A user's finger draws a console's latch bolt by this piece, which shows through a slot in a 1.2 mm steel bar. The slot is 13 mm long and 12.4 mm high, and its ends must stop the motion after 6 mm. The bolt runs parallel to the bar, level with the slot's middle, its axis 9.8 mm behind the bar's inner face. It is 5 mm thick towards its tip and 4 mm towards its tail. Between the shoulder and a clip on the tail is a space 2.2 mm long, which lies 9.4 to 11.6 mm from the slot's tip-side end when the bolt is out. A spring behind the clip resists with 5.5 N, rising to 8.7 N when drawn. The slot should stay covered at both ends of travel. The console is used indoors at 0 to 40 °C, and 3,000 sliders are needed a year.

Knob, cover plate and bolt grip make one ABS moulding, which saves assembling three small pieces 3,000 times a year.

The knob is 7 mm long at its base, so a 13 mm slot gives exactly 6 mm of travel. It stands 4.8 mm proud of the bar. A plate 21 x 16 mm behind the bar hides the slot at both ends of the stroke.

The finger pushes about 13 mm in front of the bolt's axis, which tries to twist the slider. Two forks 14 mm apart keep it in line with the bolt. The tail fork's seat on the bolt and the plate's far end against the bar, 17 mm apart, take the twist: 8.7 N x 13 / 17 is about 7 N on each. The tail fork is 2 mm thick and fits the 2.2 mm space, where it pushes the clip. The other rides on the 5 mm part. Both are open at the back, so the bolt can lie in them.

For the mould, the knob tapers 10 degrees and the forks 0.6. The knob is cored from behind, leaving walls of about 1.8 mm beside the 2 mm plate.

CAD program (FreeCAD, mm):

```python
"""Latch slider.

The origin is the middle of the knob's base, on the bar's inner face; +x points to the bolt's tail, +z to the finger.
With the bolt out, the slot's tip-side end is at x = -3.5.
"""

import math

import FreeCAD as App
import Part
from FreeCAD import Vector

THICK = 1.2
DEPTH = 580
BAR_IN = DEPTH - THICK
BOLT_Y = 569
BOLT_D = 5
TAIL_D = 4
KNOB_X, KNOB, FORK_X, FORK_T = -176.5, (7, 12, 6), -170.5, 2


def rounded(width, height, r, length, taper):
    """A rectangle with rounded corners, raised from z = 0 with drafted sides."""
    inset = length * math.tan(math.radians(taper))
    x, y = width / 2, height / 2
    cx, cy = x - r, y - r
    along_x = Part.makePolygon([
        Vector(-x, -cy, 0),
        Vector(x, -cy, 0),
        Vector(x - inset, -cy, length),
        Vector(-x + inset, -cy, length),
        Vector(-x, -cy, 0),
    ])
    along_y = Part.makePolygon([
        Vector(-cx, -y, 0),
        Vector(-cx, y, 0),
        Vector(-cx, y - inset, length),
        Vector(-cx, -y + inset, length),
        Vector(-cx, -y, 0),
    ])
    body = Part.Face(along_x).extrude(Vector(0, 2 * cy, 0))
    parts = [Part.Face(along_y).extrude(Vector(2 * cx, 0, 0))]
    for px, py, angle in ((cx, cy, 0), (-cx, cy, 90), (-cx, -cy, 180), (cx, -cy, 270)):
        corner = Part.makeCone(r, r - inset, length, Vector(0, 0, 0), Vector(0, 0, 1), 90)
        corner.rotate(Vector(0, 0, 0), Vector(0, 0, 1), angle)
        corner.translate(Vector(px, py, 0))
        parts.append(corner)
    return body.multiFuse(parts).removeSplitter()


SLIDER_T = 2

fork, seat = FORK_X - KNOB_X + FORK_T / 2, BOLT_Y - BAR_IN

plate = rounded(21, 16, 1, SLIDER_T, 1)
plate.translate(Vector(0.5, 0, -SLIDER_T))
knob = rounded(*KNOB[:2], 1.5, KNOB[2], 10)
core_h = KNOB[2] + 0.2
core = rounded(3.4, 8.4, 1, core_h, 6)
core = core.makeFillet(
    0.3, [e for e in core.Edges if all(v.Z > core_h - 0.01 for v in e.Vertexes)]
)
core.translate(Vector(0, 0, -SLIDER_T))
slider = plate.fuse(knob).cut(core).removeSplitter()  # cored from behind

prong_h = 1.5 - seat
inset = prong_h * math.tan(math.radians(0.6))

for x, r in ((fork, TAIL_D / 2 + 0.1), (-fork, BOLT_D / 2 + 0.1)):  # two forks ride on the bolt
    prong = Part.makeWedge(
        -FORK_T / 2, 0, -11 / 2, -11 / 2 + inset, -FORK_T / 2 + inset,
        FORK_T / 2, prong_h, 11 / 2, 11 / 2 - inset, FORK_T / 2 - inset,
    )
    prong.rotate(Vector(0, 0, 0), Vector(1, 0, 0), -90)
    prong.translate(Vector(x, 0, -SLIDER_T))
    slider = slider.fuse(prong).removeSplitter()

    root = []
    for e in slider.Edges:
        c = e.CenterOfMass
        if abs(c.x - x) < FORK_T and abs(c.y) < 1 and abs(c.z + SLIDER_T) < 0.1:
            root.append(e)
    slider = slider.makeFillet(0.5, root)

    x0 = x - FORK_T
    start, end = Vector(x0, -r, seat + 0.2), Vector(x0, r, seat + 0.2)
    low_end, low_start = Vector(x0, r + 0.1, seat - 5), Vector(x0, -r - 0.1, seat - 5)
    outline = Part.Wire([
        Part.Arc(start, Vector(x0, 0, seat + 0.2 + r), end).toShape(),
        Part.LineSegment(end, low_end).toShape(),
        Part.LineSegment(low_end, low_start).toShape(),
        Part.LineSegment(low_start, start).toShape(),
    ])
    slot = Part.Face(outline).extrude(Vector(2 * FORK_T, 0, 0))
    slider = slider.cut(slot)

result = slider
Part.show(result)
```
